Small cable plugs sit 14.25 mm apart, too close for fingers, so each needs a handle that reaches out past its cable boot. Datum: the handle's front plane at the plug's latch face; y outward, z away from the plug. Sizes in mm.
- It joins a steel slider tail: 6 wide, z −0.4 to 0, ending at y 3.8, with 1.4 holes at x ±1.4, y 2.1.
- The tail moves back 2.5 and tilts, its end dropping about 0.7.
- Cable axis at z −4.35. The boot is 8 in diameter at most and ends at y 24.4; a flat on it lies at z −1.65 up to y 9. Cable 4.2.
- The handle goes on late, over a closed plug 13.55 x 9.25.
- Pull 15 N; door at y 69.
- V-0, 0 to 70 °C; 400,000 a year.

The tilting tail and the late assembly both call for something soft, so this is V-0 TPU of 55 Shore D, moulded over the steel tail and locked through its two holes.

Behind a short yoke, two arms of 1.8 x 1.4 mm pass the boot with 9 mm between them. They carry 15 / (2 x 1.8 x 1.4) = 3 MPa in plain tension. The pad lies 9 mm off the yoke's line, so the pull also bends the arms straight. A bend of 7.7 mm middle radius that is drawn flat strains its skin by 0.7 / 7.7 = 9%, more than the tension does, but this TPU stretches by hundreds of percent before it breaks. The window they form is 20.9 mm long in plan. Its rim, about 60 mm along the sloping arms, is longer than the 46 mm round the closed plug, so the loop bends over it.

The arms cross from the latch face to the far side of the cable. There they join in a pad from y 27.5 to 43.5, just behind the boot, with ten ribs on the side toward the cable.

The yoke's underside slopes up toward the rear, so that it still clears the boot's flat when the tail drops. At 12.6 mm the handle is narrower than the plug and leaves the neighbours free.

The model, in OpenSCAD:

```openscad
// SFP pull tab.

$fn = 96;

ROOM = 0.15;
KEY_HOLE_D = 1.4;
S_H = 8.55;
S_TOP = 10.4;
S_T = 0.4;
S_SLIDER_W = 6;
S_TAIL_END = 61.4;
S_KEY_HOLES = [[-1.4, 59.7], [1.4, 59.7]];
S_TAB_AT = [0, 57.6, S_H];
S_TAB_W = 12.6;
S_TAB_L = 43.5;
S_ARM = 1.4;
S_ARM_W = 1.8;
S_TAB_R = 7;
S_TAB_LINE = [[0, 0.5], [8, 0.5], [20.5, -S_H], [S_TAB_L, -S_H]];  // the arms' middle
S_YOKE_W = 10.2;
S_YOKE_L = 6.6;
S_YOKE_UNDER = 1;
S_PAD_Y = 27.5;
S_RIBS = 10;
S_RIB_R = 0.45;
S_RIB_PITCH = 1.4;

half = S_TAB_W / 2;
window = S_TAB_W / 2 - S_ARM_W;
tail = S_TAIL_END - S_TAB_AT.y;
eps = 0.01;

function xy(p) = [p.x, p.y];
function unit(v) = v / norm(v);

// The arc of radius r that rounds corner p between its neighbours a and b.
function arc(a, p, b, r) =
    let (
        u = unit(a - p),
        v = unit(b - p),
        angle = acos(u * v),
        centre = p + unit(u + v) * r / sin(angle / 2),
        from = p + u * r / tan(angle / 2) - centre,
        start = atan2(from.y, from.x),
        turn = (180 - angle) * sign(cross(-u, v)),
        steps = ceil($fn * abs(turn) / 360)
    )
    [for (i = [0 : steps]) centre + r * [cos(start + turn * i / steps), sin(start + turn * i / steps)]];

// A polygon; a point's third number is the radius of its corner.
module profile(points) {
    n = len(points);
    polygon([
        for (i = [0 : n - 1])
            let (p = points[i])
            each len(p) == 3
                ? arc(xy(points[(i + n - 1) % n]), xy(p), xy(points[(i + 1) % n]), p[2])
                : [p]
    ]);
}

// The section of a strip, t thick, along a middle line that steps down between two level runs, bent with inside radius r.
module strip(line, t, r) {
    h = t / 2;
    s = h * tan(atan2(line[1].y - line[2].y, line[2].x - line[1].x) / 2);
    profile([
        line[0] + [0, h],
        [line[1].x + s, line[1].y + h, r + t],
        [line[2].x + s, line[2].y + h, r],
        line[3] + [0, h],
        line[3] - [0, h],
        [line[2].x - s, line[2].y - h, r + t],
        [line[1].x - s, line[1].y - h, r],
        line[0] - [0, h]
    ]);
}

// A side outline, extruded from the middle plane by x to each side.
module prism(x) {
    rotate([90, 0, 90])
        linear_extrude(2 * x, center = true)
            children();
}

module yoke() {
    profile([[0, -S_YOKE_UNDER], [tail + 0.3, ROOM - S_YOKE_UNDER], [S_YOKE_L + 1, 0.2], [0, 0.2]]);
}

// the tab from above: outline and window
module plan() {
    difference() {
        profile([
            [S_YOKE_W / 2, 0], [half, S_YOKE_L - 1], [half, S_TAB_L, 1.5],
            [-half, S_TAB_L, 1.5], [-half, S_YOKE_L - 1], [-S_YOKE_W / 2, 0]
        ]);
        profile([
            [-window, S_YOKE_L, 4], [window, S_YOKE_L, 4],
            [window, S_PAD_Y, 1.5], [-window, S_PAD_Y, 1.5]
        ]);
    }
}

module tab() {
    intersection() {
        prism(half + eps) {
            strip(S_TAB_LINE, S_ARM, S_TAB_R);
            yoke();
        }
        linear_extrude(2 * S_TOP, center = true)
            plan();
    }
}

// grip ribs across the pad
module ribs() {
    prism(window)
        for (n = [0 : S_RIBS - 1])
            translate([S_PAD_Y + (n + 1) * S_RIB_PITCH, S_TAB_LINE[3].y + S_ARM / 2 - 0.1])
                circle(S_RIB_R);
}

// pocket for the slider's tail, with pegs through its key holes
module slider_tail() {
    translate([0, 0, -S_T])
        linear_extrude(S_T)
            difference() {
                square([S_SLIDER_W, 2 * tail], center = true);
                for (p = S_KEY_HOLES)
                    translate([p.x, p.y - S_TAB_AT.y])
                        circle(d = KEY_HOLE_D);
            }
}

difference() {
    union() {
        tab();
        ribs();
    }
    slider_tail();
}
```
